Labs spin blood and cell samples in 15 mL conical tubes, used once. This is the tube, without its cap. Heights are from its tip.
- Holds 15 mL of watery sample, in the usual format: 17 mm body, 120 mm tall with its cap.
- A hard rubber base beds the lowest 22 mm in a cone, 4.2 mm across at the bottom and 15.8 mm at the top. Above it, up to 99.5 mm, the tube stands loosely in 18.3 mm holes.
- The screw cap has a 19 mm thread with 2 mm pitch, 5 mm long. Its tapered plug is 15.5 mm across at the rim and loses 0.35 mm of diameter per mm of depth.
- Spins at 4,750 rpm with the tip 194 mm from the rotor's axis.
- The sediment must gather at the tip and be visible.
- -10 to 40 °C.
- 56,000 a year.

A clear medical grade of PP lets the user see the sediment and is safe with blood and cells. At 56,000 a year of a throwaway part, injection moulding pays for its mould.

The cone runs at about 15° a side for 22 mm and gathers the sediment in a tip under 3 mm across inside. It fits the rubber bed with 0.1 mm a side, so the bed backs it where the pressure is highest.

Just above the bed the wall stands alone. With 15 mL in the tube, the pressure there is 1,000 x 497² x (0.172² - 0.083²) / 2 = 2.8 MPa. On a 1.1 mm wall that makes 2.8 x 6.7 / 1.1 = 17 MPa, against roughly 30 MPa at yield.

The body widens from 15.6 to 16.9 mm, which gives the core its draft. To the brim it holds about 16 mL, so 15 mL leaves room for the plug. The mouth is bevelled from 14.7 to 15.4 mm over 2 mm, parallel to the plug, which wedges in to seal.

The model, in build123d:

```python
"""Tube."""

from build123d import *

TUBE_D, TUBE_WALL, TUBE_L, TUBE_CONE, TUBE_CONE_R, TUBE_TIP_R = 16.9, 1.1, 118.8, 22, 7.8, 2
TUBE_THREAD = 19
TUBE_THREAD_L = 5
TUBE_BORE = TUBE_D - 2 * TUBE_WALL
TUBE_BEVEL = 0.35
TUBE_BEVEL_L = 2


def outline(corners):
    """The face inside an outline, with its corners rounded."""
    with BuildSketch() as face:
        with BuildLine():
            Polyline([c[:2] for c in corners], close=True)
        make_face()
        for x, y, radius in (c for c in corners if len(c) == 3):
            fillet(face.vertices().sort_by_distance((x, y, 0))[0], radius)
    return face.sketch


r, thread, neck = TUBE_D / 2, TUBE_THREAD / 2, TUBE_L - TUBE_THREAD_L
with BuildPart() as tube:
    with BuildSketch(Plane.XZ):
        add(outline([(0, 0), (TUBE_TIP_R, 0, 1), (TUBE_CONE_R, TUBE_CONE), (r, neck), (thread, neck), (thread, TUBE_L),
                     (TUBE_BORE / 2 + TUBE_BEVEL, TUBE_L), (TUBE_BORE / 2, TUBE_L - TUBE_BEVEL_L),
                     (TUBE_CONE_R - TUBE_WALL, TUBE_CONE), (TUBE_TIP_R - 0.6, 1.2), (0, 1.2)]))
    revolve(axis=Axis.Z)

result = tube.part
```
